This part holds a drone's battery socket upright on a frame beam, where a hand plugs and unplugs the pack at every flight. Datum: middle of the cable slot, on the beam's top face.

The beam is 35 mm wide along x. It has M3 threads at (±12.5, ±29) and a slot 20 × 35 mm with 5 mm corner radii through its 5 mm top. Two 8.5 mm wires come up through the slot to contacts at y = ±7.5.

The socket body is 17 × 32 mm. Its underside must sit at z = 14 and its top at z = 42. A flat plate will close over that top, with 2.9 mm tapping screws at (0, ±21.5). The socket must not rattle in flight, and the wires must not chafe on the slot. Spray and dust reach the part. We build 6,000 a year.

The plug's push and pull go through this piece into the beam, so it is moulded in glass-filled nylon, PA6-GF30.

A base of 35 × 68 mm and 3 mm thickness takes the four M3 screws. Above it a sleeve surrounds the socket, which rests on a ledge at 14 mm, about 1 mm wide all round. The ledge takes the push. The opening below it lets both wires through.

A lip reaches 5 mm down into the beam's slot and covers its edge, so the wires touch only plastic there.

Draft leaves the socket slightly loose in its pocket. A tapping screw at each end, 24 mm up, therefore presses on the socket and stops the rattle. From the boss's outer face to the socket is 9.3 mm, and a screw sold as 9.5 mm may measure only 8.7 mm: its head would seat with the tip still 0.6 mm short. So the end screws are 2.9 × 13 mm with blunt tips, and reach the socket even if they measure only 12.2 mm. They are turned until they touch the socket and then a quarter turn more; their heads stay about 3.4 mm off the bosses. The end bosses that carry these screws also take the closing plate's screws from above. Cheeks brace the sleeve sideways to the base. Each long wall has two slots, formed by slides.

The part in FreeCAD (millimetres):

```python
"""Socket holder."""

import math

import FreeCAD as App
import Part
from FreeCAD import Vector

DRAFT, LEAST_DRAFT = 1.0, 0.6
SKIN = 2.5  # wall of covers and small mouldings
CLEAR = {3: 3.4, 4: 4.5, 5: 5.5}
TAPPING_LENGTH = 13  # of the end screws, which have blunt tips; 9.5 might not reach the socket
TAPPING_PILOT = 2.3
BEAM_LAND = 5
HARNESS_SLOT = (20, 35, 5)  # under the holder; a finished lead passes it with its lugs on
HOLDER_BASE, HOLDER_BASE_T, HOLDER_HEIGHT, HOLDER_LEDGE = (35, 68), 3, 42, 14
HOLDER_SCREWS = [(x, y) for x in (-12.5, 12.5) for y in (-29, 29)]
HOLDER_CHEEK_Y, HOLDER_CHEEK_H, HOLDER_END_SCREW = 17.5, 26, 24
SOCKET_SIZE = (17, 32)
RETAINER_SCREW = 21.5
HOLDER_SLOTS = (21, 34)


def tan(angle):
    return math.tan(math.radians(angle))


def whole(half):
    """An outline from its half at +x."""
    return [*half, *[(-x, y) for x, y in reversed(half) if x]]


def grown(size, by):
    """The size of a rectangle with each side moved outward."""
    return size[0] + 2 * by, size[1] + 2 * by


def sketch(size, z, r=0, y=0):
    """A rectangular wire at height z, centred on (0, y), with corners of radius r."""
    a, b = size[0] / 2 - r, size[1] / 2 - r
    corners = [Vector(a, y + b, z), Vector(-a, y + b, z), Vector(-a, y - b, z), Vector(a, y - b, z)]
    if not r:
        return Part.makePolygon([*corners, corners[0]])
    arcs = [Part.makeCircle(r, c, Vector(0, 0, 1), 90 * k, 90 * k + 90) for k, c in enumerate(corners)]
    edges = []
    for arc, following in zip(arcs, [*arcs[1:], arcs[0]]):
        edges += [arc, Part.makeLine(arc.Vertexes[-1].Point, following.Vertexes[0].Point)]
    return Part.Wire(edges)


def prism(size, z0, z1, draft, r=0, y=0):
    """The rectangle at z0, narrowing toward z1 by the draft."""
    less = abs(z1 - z0) * tan(draft)
    ends = [sketch(size, z0, r, y), sketch(grown(size, -less), z1, r and r - less, y)]
    return Part.makeLoft(ends, True, True)


def rod(d, z0, z1, at=(0, 0), draft=0):
    """A round boss or hole of diameter d at z0, narrowing toward z1 by the draft."""
    base, axis = Vector(*at, z0), Vector(0, 0, 1 if z1 > z0 else -1)
    height = abs(z1 - z0)
    if draft:
        return Part.makeCone(d / 2, d / 2 - height * tan(draft), height, base, axis)
    return Part.makeCylinder(d / 2, height, base, axis)


def both(*solids):
    """The solids and their copies half a turn about the z axis."""
    return [s for solid in solids for s in (solid, solid.rotated(Vector(0, 0, 0), Vector(0, 0, 1), 180))]


ALONG_X = App.Placement(Vector(0, 0, 0), App.Rotation(Vector(1, 1, 1), 120))  # x to y, y to z, z to x


def holder_pocket():
    return prism(grown(SOCKET_SIZE, 0.1), HOLDER_LEDGE, HOLDER_HEIGHT + 1, -LEAST_DRAFT)


def holder_slots(reach=14):
    slot = prism((24, 6), 7, reach, -DRAFT, 2).transformed(ALONG_X.toMatrix())
    return [slot.translated(Vector(0, 0, z)) for z in HOLDER_SLOTS]


def holder_underside():
    cores = [rod(3.8, 0, HOLDER_END_SCREW - 2.3, (0, k * RETAINER_SCREW), LEAST_DRAFT) for k in (-1, 1)]
    return [prism(grown(SOCKET_SIZE, -0.8), -BEAM_LAND, HOLDER_LEDGE, DRAFT, 3), *cores]


def holder_end_screws():
    """The end screws' holes, drilled inward from 13 mm outside the socket's ends."""
    start = SOCKET_SIZE[1] / 2 + TAPPING_LENGTH + 1
    return [
        Part.makeCylinder(TAPPING_PILOT / 2, TAPPING_LENGTH + 2, Vector(0, k * start, HOLDER_END_SCREW), Vector(0, -k, 0))
        for k in (-1, 1)
    ]


def make_socket_holder():
    w, length, r = HARNESS_SLOT
    cheek = whole([(HOLDER_BASE[0] / 2 - 0.5, 1), (HOLDER_BASE[0] / 2 - 0.6, HOLDER_BASE_T), (SOCKET_SIZE[0] / 2, HOLDER_CHEEK_H)])
    points = [Vector(x, -40, z) for x, z in cheek]
    cheek = Part.Face(Part.makePolygon([*points, points[0]])).extrude(Vector(0, 80, 0))

    holder = prism(HOLDER_BASE, 0, HOLDER_BASE_T, DRAFT, 4)
    # a lip that keeps the wires off the slot's edge
    holder = holder.fuse(prism((w - 0.4, length - 0.4), 0, -BEAM_LAND, DRAFT, r - 0.2))
    holder = holder.fuse(prism(grown(SOCKET_SIZE, SKIN + 0.3), HOLDER_HEIGHT, 1, -LEAST_DRAFT, 2))
    for k in (-1, 1):  # bosses and cheeks
        holder = holder.fuse(prism((6, 7.2), HOLDER_HEIGHT, 1, -LEAST_DRAFT, 1, k * RETAINER_SCREW))
        holder = holder.fuse(prism((40, SKIN), HOLDER_CHEEK_H, 1, -LEAST_DRAFT, y=k * HOLDER_CHEEK_Y).common(cheek))
    holder = holder.removeSplitter()

    pilots = [rod(TAPPING_PILOT + 0.1, HOLDER_HEIGHT, HOLDER_END_SCREW + 2.3, (0, k * RETAINER_SCREW), LEAST_DRAFT) for k in (-1, 1)]
    screws = [rod(CLEAR[3], 0, HOLDER_BASE_T, at) for at in HOLDER_SCREWS]
    for tool in [holder_pocket(), *holder_underside(), *both(*holder_slots()), *pilots, *screws, *holder_end_screws()]:
        holder = holder.cut(tool)
    return holder.removeSplitter()


result = make_socket_holder()
Part.show(result)
```
